Each roller of a mecanum wheel spins on a fixed pin held between two sheet-metal tabs, and a school team must be able to draw the pin with simple tools. Measured from the middle, two ball bearings with 3 mm bores fill 17 to 20 mm on each side, washers follow to 20.5 mm, and the tabs, with 3.15 mm holes, stand from 20.8 to 22.4 mm. Beyond the tabs there is room to 26 mm. One bearing may take nearly the whole 93 N of a wheel's load. The robot works indoors, and 120,000 pins are needed yearly.

A pin that comes out either way needs a removable stop at each end, so this is a plain rod with two grooves for E-clips. The grooves are 2.3 mm in diameter and 0.8 mm wide, and end 23.3 mm from the middle. A 0.6 mm clip against that end leaves 0.3 mm of play to the tab. Another 1.2 mm of rod backs each clip, which makes the length 49 mm.

The diameter is 2.98 mm, to slide through the bearings. The worst bending lies at the bearing, 3.1 mm from the tab's middle: 93 N × 3.1 mm = 288 N mm, over 2.6 mm³, is 111 MPa, which 304 bears even when soft. The grooves lie outside the tabs, where there is no bending.

At 120,000 a year the pin is cut from 304 wire and pointed in a header, with 0.3 mm chamfers to find the holes. The grooves are ground with a narrow wheel, and centreless grinding brings the diameter to size.

CAD program (build123d, mm):

```python
"""Roller axle."""

from build123d import *

ROLLER_L = 40
AXLE_D, AXLE_L, AXLE_CHAMFER = 3, 49, 0.3
AXLE_FIT = AXLE_D - 0.02
AXLE_GROOVE = 2.3
AXLE_CLIP_T = 0.6
AXLE_GROOVE_W = 0.8
AXLE_WASHER_T = 0.5
END_PLAY = 0.3  # on both sides of each formed tab
PLATE_T = 1.6
TAB_OUT = ROLLER_L / 2 + AXLE_WASHER_T + END_PLAY + PLATE_T
AXLE_CLIP_AT = TAB_OUT + END_PLAY
AXLE_GROOVE_END = AXLE_CLIP_AT + AXLE_CLIP_T

radius, groove, start = AXLE_FIT / 2, AXLE_GROOVE / 2, AXLE_GROOVE_END - AXLE_GROOVE_W
half = [(radius, start), (groove, start), (groove, AXLE_GROOVE_END), (radius, AXLE_GROOVE_END), (radius, AXLE_L / 2 - AXLE_CHAMFER),
        (radius - AXLE_CHAMFER, AXLE_L / 2), (0, AXLE_L / 2)]
with BuildPart() as axle:
    with BuildSketch(Plane.XZ):
        Polygon(*((r, -z) for r, z in half[::-1]), *half, align=None)
    revolve(axis=Axis.Z)

result = axle.part
```
